- Rear half of the floor under a swinging simulator seat. Two casters roll on it and an air cylinder is fixed to it.
- Datum: the sheet's middle, x forward.
- Timbers below, 70 wide and 45 deep: cross joists centred at x = -537.5, -167.5, 202.5 and 572.5 mm. The front half starts at the middle of the last one. Long beams are centred at y = ±865.
- Caster wheels, 32 wide, roll on arcs of 802 mm radius about x = 949.5, y = -105, from 6° to 33° either side of the line straight back.
- Two cylinder feet, 3 mm thick, have screw holes at x = -112.5 and -68.5, with y = 290 and 308 on one and -500 and -518 on the other. The screws are 4.2 x 19 mm.
- Loads: 1.2 kN on one wheel, 480 N sideways from the cylinder.
- Dry laboratory. One a year.

The wheels need a smooth track, so nothing may break the top surface where they roll. I saw the sheet from 18 mm plywood, 1,145 x 1,820 mm. It runs from the rear joist's outer face to the middle of the shared joist and overhangs each beam by 10 mm. Both wheel arcs stay on this one sheet, clear of the seam.

With a wheel midway between joists, 1.2 kN x 370/4 gives 111 N m. A strip 300 mm wide takes that at about 7 MPa, which plywood bears easily.

The timbers are screwed on from below. Twenty pilot holes, 2.5 mm wide and 15.5 mm deep, stop 2.5 mm short of the top. A 60 mm screw through 45 mm of timber enters 15 mm and can't come through.

Eight 2.8 mm holes for the cylinder's feet go right through, outside the wheels' way. Grey paint finishes the sheet.

The part in CadQuery (millimetres):

```python
"""Rear deck. The origin is the middle of its underside; SEAM_X, DECK_Y and CYL_X are measured from the seat's pivot."""

import cadquery as cq

SIDES = (-1, 1)  # right, left
PLY = 18
SHEET_L, DECK_W, SEAM_X, DECK_Y = 1145, 1820, -377, 105
TIMBER_W, JOIST_PITCH, DECK_LIP = 70, 370, 10
BEAM_Y = (DECK_W - TIMBER_W) / 2 - DECK_LIP
JOIST_SCREWS = [(-17, -600), (17, -200), (-17, 200), (17, 600)]
BEAM_SCREWS = [s * x for x in (60, 570, 1085) for s in SIDES]
DECK_PILOT = (2.5, 15.5)
BRACKET_PILOT = 2.8
CYL_X = -1040
CYL_L = 750
CAP_SCREW_X = 22
CYL_ANGLE_FOOT_ROWS = (20, 38)

JOISTS = [SEAM_X + k * JOIST_PITCH for k in (-3, -2, -1, 0)]
DECK_SCREWS = ([(joist + x, DECK_Y + y) for joist in JOISTS for x, y in JOIST_SCREWS]
               + [(SEAM_X + x, DECK_Y + s * BEAM_Y) for s in SIDES for x in BEAM_SCREWS])
BRACKET_SCREWS = [(CYL_X + side * CAP_SCREW_X, s * (CYL_L / 2 + y))
                  for s in SIDES for y in CYL_ANGLE_FOOT_ROWS for side in SIDES]


def sheet_holes(points):
    """The screws in the rear sheet, from its middle."""
    return [(x - SEAM_X + SHEET_L / 2, y - DECK_Y) for x, y in points if x < SEAM_X]


frame, brackets = sheet_holes(DECK_SCREWS), sheet_holes(BRACKET_SCREWS)
pilots = cq.Workplane("XY").pushPoints(frame).circle(DECK_PILOT[0] / 2).extrude(DECK_PILOT[1])

result = (
    cq.Workplane("XY")
    .box(SHEET_L, DECK_W, PLY, centered=(True, True, False))
    .cut(pilots)
    .pushPoints(brackets)
    .circle(BRACKET_PILOT / 2)
    .cutThruAll()
)
```
